This part clamps the two front arm roots of a quadcopter down onto the lower deck. Datum: the craft's centre, y toward the arms' end, in mm.

- The roots lie flat, side by side, and meet at x = 0 between y = 29.8 and 35.3. They leave outward at 30.5 degrees to the x axis.
- M3 screws come up through deck and roots at (±10, 35) and (±18.5, 26.5).
- A 6 mm standoff stands on each inner screw and receives it.
- Nothing stands on the outer screws. They must find a thread here that needs no spanner.
- Each arm's thrust pulls on its two screws with 125 N in all. Screws are tightened to 0.9 N m.
- Loose leads pass over it, so it should not conduct.
- Yearly need: 1,000.

Both roots meet at the middle, so one piece can hold the pair down and tie left to right. That gives a chevron about 49 mm wide, routed from 2.5 mm phenolic laminate, which insulates.

The inner holes are 3.2 mm clearance, and the standoffs clamp on the sheet round them. The outer holes are 4.2 mm for knurled press nuts. Each nut's flange lies on top, so the screw pulls it down onto the sheet and the knurl only has to stop it turning. At least 2.3 mm of laminate surrounds these holes, which must not split when the nut goes in.

The outline follows the roots and then runs a few millimetres out along each shank, so that an arm lifting under thrust bears on the brace's edge well outside the screws. Corners are rounded for the router.

The part in FreeCAD (millimetres):

```python
"""Front brace."""

import math

import FreeCAD as App
import Part
from FreeCAD import Vector

PLATE_T = 2.5
M3_CLEAR = 3.2
PRESS_HOLE_D = 4.2
INNER_SCREW = (10, 35)
OUTER_SCREW = (18.5, 26.5)
ROOT_FRONT = [(5, 29.8, 4), (17.3, 20.6, 4), (23, 24, 4)]  # the arm roots' edge toward the craft's centre, which the brace follows
ROOT_BACK = [(9.5, 40.4, 4), (3, 35.3, 4)]
BRACE = [*ROOT_FRONT, (22.8, 29.2, 1.5), (25.2, 31.8, 1.5), (19, 39.6, 1.5), (15.3, 38, 2), *ROOT_BACK]


def outline(corners):
    """A face with rounded corners."""
    points = [Vector(x, y, 0) for x, y, r in corners]
    arcs = []
    for i, (x, y, r) in enumerate(corners):
        p = points[i]
        to_last = (points[i - 1] - p).normalize()
        to_next = (points[(i + 1) % len(points)] - p).normalize()
        half_angle = to_last.getAngle(to_next) / 2
        trim = r / math.tan(half_angle)
        inward = (to_last + to_next).normalize()
        middle = p + inward * (r / math.sin(half_angle) - r)
        arcs.append(Part.Arc(p + to_last * trim, middle, p + to_next * trim))
    edges = []
    for i, arc in enumerate(arcs):
        edges.append(Part.LineSegment(arcs[i - 1].EndPoint, arc.StartPoint).toShape())
        edges.append(arc.toShape())
    return Part.Face(Part.Wire(edges))


def flipped(corners, sx=1, sy=1):
    return [(sx * x, sy * y, r) for x, y, r in corners]


def symmetric(half):
    return outline(half + flipped([c for c in reversed(half) if c[0]], sx=-1))


def pair(at, sy=1):
    return [(at[0], sy * at[1]), (-at[0], sy * at[1])]


nuts = OUTER_SCREW
posts = INNER_SCREW

brace = symmetric(BRACE).extrude(Vector(0, 0, PLATE_T))
for x, y in pair(nuts):
    brace = brace.cut(Part.makeCylinder(PRESS_HOLE_D / 2, PLATE_T + 2, Vector(x, y, -1)))
for x, y in pair(posts):
    brace = brace.cut(Part.makeCylinder(M3_CLEAR / 2, PLATE_T + 2, Vector(x, y, -1)))

result = brace
Part.show(result)
```
